A drone's flight controller measures motion, so it must be shielded from the shake of the rotors, which starts at about 20 Hz. This part lies between the controller and its four soft mounts.

- Controller: 110 g, flange 78 × 50 mm, with M3 holes at x ±34, y ±18 mm from the centre.
- Mounts: at the same four places below, 12 mm across, with M3 threads. Each has a stiffness of 0.4 N/mm upright and 0.12 N/mm sideways.
- Controller and part together must swing at no more than 12 Hz upright.
- Room: 110 mm in x, 60 mm in y.
- Under a cover outdoors, with some damp.
- 50 a year.

The mounts are given, so only mass can lower the frequency. With the controller alone they swing at √(1,600 N/m / 0.11 kg) / 2π = 19 Hz, right on the rotors' shake. For 12 Hz I need at least 282 g in all, so the part must weigh 172 g or more.

I choose 304 stainless, because its density puts the mass into a thin plate and it needs no coating. A plate of 104 × 54 × 6 mm weighs about 265 g. With the controller that makes 375 g and 10.4 Hz. Aluminium of the same outline and mass would be about 18 mm thick.

The outline is laser-cut with 6 mm corners. Four 3.4 mm holes are drilled, so one M3 screw at each corner passes through flange and plate into the mount. Tumbling takes off the burrs.

CAD program (OpenSCAD, mm):

```openscad
// Controller tray. Its 265 g of steel tune the flight controller's mounts under every rotor speed of flight

$fn = 96;

clear_3 = 3.4;
corners = [[1, 1], [-1, 1], [-1, -1], [1, -1]];
fc_tray = [104, 54, 6];
corner_r = 6;
damper_at = [34, 18];
eps = 0.01;

function corners_of(x, y) = [for (c = corners) [c[0] * x, c[1] * y]];

module rounded_rectangle(x, y, r) {
    offset(r = r)
        square([x - 2 * r, y - 2 * r], center = true);
}

// Holes right through.
module drill(d, places, depth) {
    for (p = places)
        translate([p[0], p[1], -eps])
            cylinder(d = d, h = depth + 2 * eps);
}

module tray() {
    difference() {
        linear_extrude(height = fc_tray[2])
            rounded_rectangle(fc_tray[0], fc_tray[1], corner_r);
        drill(clear_3, corners_of(damper_at[0], damper_at[1]), fc_tray[2]);
    }
}

tray();
```
